This part closes the water channels round a router spindle's aluminium core and is also the face gripped by the machine's 100 mm h7 clamp. Measured from the core's front face, the core has a 97 mm collar up to 2 mm, a 94.03 mm land up to 16 mm, ribs of 93.88 mm, and a 93.53 mm land from 172.5 mm to its end at 185 mm; O-rings of 2 mm cord sit in 91 mm grooves at 16 and 169 mm, and the part goes on from the rear. End pieces 100 mm across bear on both core faces and must not bear on this part. It holds water at 4 bar, and 2,000 are needed a year.

The part must seal, grip the core and give a true clamp face. I turn it from stainless 304 tube, which stands up to water and clamping, and hone the bore. The 3 mm wall carries 0.4 x 47 / 3 = 6 MPa at 4 bar.

The main bore is 94 mm, stepped to 93.5 mm over the last 10.5 mm. Each bore is 0.03 mm tight on its land, and because the rear one is smaller, both take hold only in the last 10 mm of travel. The front end opens to 95.6 mm and tapers down over 3 mm, so it rides over O-rings standing 95 mm across. A step just inside that end stops on the core's collar.

At 184.7 mm long it stays 0.15 mm short of each core face. The outside is ground to 100 h7 after pressing, when the fit can no longer distort it.

The part in FreeCAD (millimetres):

```python
"""Sleeve, built rearward along z from its own front end, which sits 0.15 mm behind the core's front face."""

import FreeCAD as App
import Part
from FreeCAD import Vector

BODY_D = 100
CORE_L = 185
SEAM = 0.15
SLEEVE_L = CORE_L - 2 * SEAM
JACKET_D = 94
STOP_D, STOP_L, LEAD_IN_D, LEAD_IN_L = 97, 2, 95.6, 3  # the core's collar that stops the sleeve, and the sleeve's lead-in
REAR_STEP_D, REAR_STEP_L, STEP_LEAD_L = 93.5, 10.5, 1.5  # where the sleeve's rear end grips the core
OUTER_CHAMFER, REAR_CHAMFER = 0.2, 0.3

SLEEVE_STOP = STOP_L - SEAM
SLEEVE_STEP = SLEEVE_L - REAR_STEP_L - STEP_LEAD_L

# Outside and inside of the sleeve as (diameter, z), front to rear
outside = [
    (BODY_D - 2 * OUTER_CHAMFER, 0),
    (BODY_D, OUTER_CHAMFER),
    (BODY_D, SLEEVE_L - OUTER_CHAMFER),
    (BODY_D - 2 * OUTER_CHAMFER, SLEEVE_L),
]
inside = [
    (STOP_D + 0.2, 0),
    (STOP_D + 0.2, SLEEVE_STOP),
    (LEAD_IN_D, SLEEVE_STOP),
    (JACKET_D, SLEEVE_STOP + LEAD_IN_L),
    (JACKET_D, SLEEVE_STEP),
    (REAR_STEP_D, SLEEVE_STEP + STEP_LEAD_L),
    (REAR_STEP_D, SLEEVE_L - REAR_CHAMFER),
    (REAR_STEP_D + 2 * REAR_CHAMFER, SLEEVE_L),
]

points = [Vector(d / 2, 0, z) for d, z in outside + inside[::-1]]
profile = Part.Face(Part.makePolygon(points + [points[0]]))

result = profile.revolve(Vector(0, 0, 0), Vector(0, 0, 1), 360)
Part.show(result)
```
